The last tilting link of a robot wrist: it swings in a fork and carries the reducer that turns the tool. Datum: where the tilt axis (y) crosses the tool axis (x, outward).

- Fork: 76 mm between its cheeks, y = ±38; behind the tilt axis there is 60 mm of radius free.
- Tilt reducer's output at −y: a 56 mm disc, its face at y = −33, with eight M5 screws on a 41 circle.
- Opposite: a 50 × 65 × 7 bearing, its outer ring in this part at y = 29.5 to 36.5.
- Tool reducer: spigot 52 by 3 mm, flange 72 mm, seated at x = 54, with six M4 screws on a 62 circle.
- Two bevel gears, 43.5 mm across, mesh round the datum, one on +x and one on +y. They run in grease that must be renewable.
- Peak torque: 100 N m about y, 74 N m about x.
- Zero marks for both axes. 400 yearly.

Two short cylinders crossing at the datum enclose the gears with little metal: 84 mm across on the tilt axis and 72 mm toward the tool. Cast in A356, the part comes with its gear room cored, and is then bored on the faces that matter. It is 73 mm wide, which leaves 1.5 mm to each cheek.

The wall at the tilt reducer is 13 mm thick, all of it thread for the M5 screws, except toward the tool, where the 47 mm bore thins it to 9.5 mm. The two screws there have 10 mm of thread, twice their diameter, and may reach no deeper, as the bevel on the tool axis turns close behind them. At 100 N m each must hold 610 N by friction, about 4.1 kN of preload at 0.15. The six M4 need 2.7 kN each at 74 N m.

A 47 mm bore clears the 43.5 mm bevel on the tool axis, and a 54 mm opening lets in the one on +y. The bearing's seat is a light press, with a relief behind it so that only the outer ring touches. One M6 plug above and one below let new grease push out the old.

The model, in CadQuery:

```python
"""Head."""

import math
import cadquery as cq

STOCK = 3  # machining stock on castings
LEAD_IN = 0.5
TIGHT = 0.02
PITCH = {4: 0.7, 5: 0.8, 6: 1}
TAP_DRILL = {4: 3.3}
BEARINGS = {6810: (50, 65, 7)}
MARK_DEPTH = 0.5

J5_CARRIER_D = 56
HEAD_HALF, J5_FACE = 36.5, 33
HEAD_D = 84
HEAD_NOSE = 54
J6_CASE_D = 72
J6_PILOT = 52

# head casting
drum = (
    cq.Workplane("XZ")
    .circle(HEAD_D / 2)
    .extrude(HEAD_HALF + STOCK, both=True)
    .edges("%CIRCLE")
    .fillet(4)
    .intersect(cq.Workplane("XY").box(2 * HEAD_D, 2 * HEAD_HALF, 2 * HEAD_D))
)
nose = cq.Workplane("YZ").circle(J6_CASE_D / 2).extrude(HEAD_NOSE)
cavity = (
    cq.Workplane("XZ", origin=(0, -20, 0))
    .circle(54 / 2)
    .extrude(-80)
    .faces("<Y")
    .edges()
    .fillet(4)
)
head = drum.union(nose).cut(cavity).cut(cq.Workplane("YZ").circle(42 / 2).extrude(70))

# reducer side: J5 pilot and J5 screws
r = J5_CARRIER_D / 2
j5_pilot = (
    cq.Workplane("XY")
    .polyline([
        (0, -HEAD_HALF), (r + LEAD_IN, -HEAD_HALF), (r, -HEAD_HALF + LEAD_IN),
        (r, -J5_FACE), (0, -J5_FACE),
    ])
    .close()
    .revolve(360, (0, 0), (0, 1))
)
j5_screws = (
    cq.Workplane("XZ", origin=(0, -J5_FACE, 0))
    .polarArray(41 / 2, 22.5, 360, 8)
    .circle(5 / 2)
    .extrude(-(13 + 2 * PITCH[5]))
)

# bearing side: pivot bearing and bearing relief
r = (BEARINGS[6810][1] - TIGHT) / 2
pivot_bearing = (
    cq.Workplane("XY")
    .polyline([
        (0, HEAD_HALF - 9), (60 / 2, HEAD_HALF - 9), (60 / 2, HEAD_HALF - 7),
        (r, HEAD_HALF - 7), (r, HEAD_HALF - LEAD_IN), (r + LEAD_IN, HEAD_HALF), (0, HEAD_HALF),
    ])
    .close()
    .revolve(360, (0, 0), (0, 1))
)

# nose: J6 pilot, bevel room and J6 screws
r = J6_PILOT / 2
j6_pilot = (
    cq.Workplane("XY")
    .polyline([
        (HEAD_NOSE - 42, 0), (HEAD_NOSE - 42, 47 / 2), (HEAD_NOSE - 4, 47 / 2),
        (HEAD_NOSE - 4, r), (HEAD_NOSE - LEAD_IN, r), (HEAD_NOSE, r + LEAD_IN), (HEAD_NOSE, 0),
    ])
    .close()
    .revolve(360, (0, 0), (1, 0))
)
core, end = TAP_DRILL[4] / 2, -(11 + 3 * PITCH[4])
tap = (
    cq.Workplane("XZ")
    .polyline([
        (0, 0), (0, end - core * math.tan(math.radians(20))), (core, end),
        (core, -11), (4 / 2, -11), (4 / 2, 0),
    ])
    .close()
    .revolve(360, (0, 0), (0, 1))
    .val()
)
j6_screws = (
    cq.Workplane("YZ", origin=(HEAD_NOSE, 0, 0))
    .polarArray(62 / 2, 30, 360, 6)
    .eachpoint(lambda loc: tap.moved(loc), True)
)

# grease in and out
plug_face = HEAD_D / 2 - 2
plug_depth = 13 + 2 * PITCH[6]
plug = (
    cq.Workplane("XY", origin=(0, 0, plug_face - plug_depth))
    .circle(6 / 2)
    .extrude(plug_depth)
    .union(cq.Workplane("XY", origin=(0, 0, plug_face)).circle(11 / 2).extrude(2))
)

# An engraved line. Each axis has one on both its links, and they stand in line at its zero.
groove = [(0, -MARK_DEPTH), (1 + MARK_DEPTH, 1), (-1 - MARK_DEPTH, 1)]
j5_zero = (
    cq.Workplane("XZ", origin=(0, HEAD_HALF - 9 - 16 / 2, HEAD_D / 2))
    .polyline(groove)
    .close()
    .extrude(-16)
)
j6_zero = (
    cq.Workplane("YZ", origin=(HEAD_NOSE - 6 - 14 / 2, 0, J6_CASE_D / 2))
    .polyline(groove)
    .close()
    .extrude(14)
)

result = (
    head
    .cut(j5_pilot)
    .cut(pivot_bearing)
    .cut(j6_pilot)
    .cut(j5_screws)
    .cut(j6_screws)
    .cut(plug)
    .cut(plug.mirror("XY"))
    .cut(j5_zero)
    .cut(j6_zero)
)
```
